Right front leg of a 540 g walking toy dog, hidden in a plush sleeve. Datum: the crank pin's axis at the leg's inner face; up, forward and outward are positive.

- Crank pin: 5.0 mm, circling at 4 mm radius.
- Fixed post: 5.0 mm, 22 above the crank's axis, so 18 to 26 above the pin. The leg slides and swings on it, about 10 degrees each way. A screw head closes it 3.15 outward.
- Side bar on the same crank pin: 11.4 wide, from 3.15 to 9.65 outward, running backward and rising 6 to 11 degrees.
- Gearbox pad to lean on: 0.15 inside the inner face, 17 to 26 below the pin.
- Sole: 1 mm cloth, touching the floor 85 below the pin; tread 17 long, centred 5 forward and 15 outward.
- Body shell: 18 outward at the nearest, from just below the pin upward.
- Loads: 50 N sideways at the sole; 8 N fore and aft.
- 100,000 a year.

Sideways force rules this leg: 50 N × 85 mm = 4.25 N m at the pin. A flat plate thin enough to pass under the screw head would fold, so the leg is an ABS channel: a 3 mm plate with 3 mm rims, open outward so that it leaves the mould straight.

- At the pin it is 19 wide and 17 deep. The rear rim is cut away from 7 mm below the pin upward, to let the side bar through. With one rim, thinned by its draft, and the hole, the section modulus is about 185 mm³: 23 MPa if the leg bent straight. But the lopsided section bends askew (second moments 2,100 and 3,000 mm⁴, product 1,350 mm⁴), which brings the rim's outer edge to about 29 MPa; ABS yields at about 40. It adds twist as well, so this needs a test.
- The shin narrows to 14 wide and 12 deep, where the moment is smaller.
- The rims deepen to 26 mm at the foot, which spreads the sole sideways. The foot is set 8 mm forward.
- The pin hole is 5.2 mm. The slot is as wide, and its end centres lie 17.7 and 26.3 above the pin, 0.3 beyond the travel at each end.

The part in CadQuery (millimetres):

```python
"""Front leg right."""

import math
import cadquery as cq

RUN = 0.2
END_PLAY = 0.3
CLOTH = 1.0
TREAD_LENGTH = 17
TREAD_X = -3
THROW = 4
LEG_LENGTH = 85
GUIDE_RISE = 22
FRONT_FOOT_AHEAD = 8
POST_D = 5
LEG_THICK = 3
LEG_WIDE, SHIN_WIDE, LEG_TOP_WIDE, LEG_RIM, RIM_DEEP, PIVOT_DEEP, KNEE, THIGH, HAUNCH = 19, 14, 13, 3, 12, 17, 50, 66, 76
FOOT_WIDE = 24
FOOT_HIGH = 8
FOOT_DEEP = 26


def leg_outline(ahead, top, inset=0.0, z=0.0):
    foot = CLOTH - LEG_LENGTH
    levels = [(ahead + TREAD_X, TREAD_LENGTH / 4, foot), (ahead, FOOT_WIDE / 2, foot + FOOT_HIGH / 2), (ahead, FOOT_WIDE / 2, foot + 2 * FOOT_HIGH),
              (0, SHIN_WIDE / 2, foot + KNEE), (0, LEG_WIDE / 2, foot + HAUNCH), (0, LEG_WIDE / 2, top)]
    points = [(x + half, y) for x, half, y in levels] + [(x - half, y) for x, half, y in levels[::-1]]
    outline = cq.Workplane("XY", origin=(0, 0, z)).polyline(points).close()
    return outline.offset2D(-inset, "intersection") if inset else outline


top, ahead, deep = GUIDE_RISE + THROW, FRONT_FOOT_AHEAD, PIVOT_DEEP
shoulder = top + LEG_RIM + 1

bone = leg_outline(ahead, shoulder).extrude(FOOT_DEEP, taper=0.6)

# The hollow between the rims widens towards its mouth
widening = FOOT_DEEP * math.tan(math.radians(0.6))
hollow = cq.Solid.makeLoft([
    leg_outline(ahead, shoulder, LEG_RIM, LEG_THICK).val(),
    leg_outline(ahead, shoulder, LEG_RIM - widening, LEG_THICK + FOOT_DEEP).val(),
])
bone = bone.cut(cq.Workplane(obj=hollow))

above = (
    cq.Workplane("YZ")
    .polyline([(KNEE - LEG_LENGTH, RIM_DEEP), (THIGH - LEG_LENGTH, RIM_DEEP), (HAUNCH - LEG_LENGTH, deep), (6, deep), (top, LEG_THICK), (shoulder + 1, LEG_THICK), (shoulder + 1, FOOT_DEEP),
               (2 * FOOT_HIGH - LEG_LENGTH, FOOT_DEEP)])
    .close()
    .extrude(FOOT_WIDE, both=True)
)
bone = bone.cut(above)

plate = cq.Workplane("XY").center(0, top / 2).slot2D(top + LEG_TOP_WIDE, LEG_TOP_WIDE, 90).extrude(LEG_THICK)
bone = bone.union(plate)

bone = (
    bone.cut(cq.Workplane("XY").circle((POST_D + RUN) / 2).extrude(LEG_THICK))
    .edges(cq.selectors.NearestToPointSelector((0, 0, 0)))
    .chamfer(0.3)
)

# The side bar's way through one rim
low = -7
slope = (FOOT_DEEP - LEG_THICK) * math.tan(math.radians(10))
bar_way = (
    cq.Workplane("YZ")
    .polyline([(low, LEG_THICK), (shoulder, LEG_THICK), (shoulder, FOOT_DEEP), (low - slope, FOOT_DEEP)])
    .close()
    .extrude(-LEG_WIDE)
)
bone = bone.cut(bar_way)

guide = (
    cq.Workplane("XY")
    .center(0, GUIDE_RISE)
    .slot2D(2 * (THROW + END_PLAY) + POST_D + RUN, POST_D + RUN, 90)
    .extrude(LEG_THICK)
)
result = bone.cut(guide)
```
